- Closes the bottom of a cabinet leg and carries a screw-in levelling foot.
- Leg: steel tube 25 mm square, 2 mm wall, 2 mm corner radius. Nothing may stand out beyond its sides.
- Foot: M10 stud, 30 mm long, on the leg's axis, with a lock nut from below. The stud may run up into the tube.
- The machine weighs up to 175 kg. On an uneven floor it rocks on two feet, so one foot takes 860 N.
- The leg must be able to rise 10 mm on its foot.
- 120 a year, for floors indoors.

A 2 mm tube end can't hold an M10 thread, so a solid plate is welded under it. It repeats the tube's outline, 25 x 25 mm with 2 mm corners, and leaves no edge to catch. The weld bead round the joint would stand out beyond the leg's sides, so it is ground flush.

The thickness is 10 mm, which gives the stud one full diameter of thread. At 860 N the thread sees only about 5 MPa in shear, so the length serves to keep the foot from wobbling rather than to carry the weight. The thread runs right through, and the stud can pass into the hollow leg as the foot is adjusted.

S235 welds readily to the leg. The outline is laser-cut and the hole then drilled and tapped, which needs no tooling for small runs.

The part in FreeCAD (millimetres):

```python
"""Foot plate."""

import FreeCAD as App
import Part
from FreeCAD import Vector

TUBE, TUBE_R = 25, 2
FOOT_PLATE_T = 10


def slab(w, h, z0, z1, r=0):
    box = Part.makeBox(w, h, z1 - z0, Vector(-w / 2, -h / 2, z0))
    if not r:
        return box
    corners = [
        e for e in box.Edges
        if e.BoundBox.XLength < 1e-4 and e.BoundBox.YLength < 1e-4
    ]
    return box.makeFillet(r, corners)


def boss(d, z0, z1):
    return Part.makeCylinder(d / 2, z1 - z0, Vector(0, 0, z0))


plate = slab(TUBE, TUBE, 0, FOOT_PLATE_T, r=TUBE_R)
plate = plate.cut(boss(10, 0, FOOT_PLATE_T))  # M10

result = plate
Part.show(result)
```
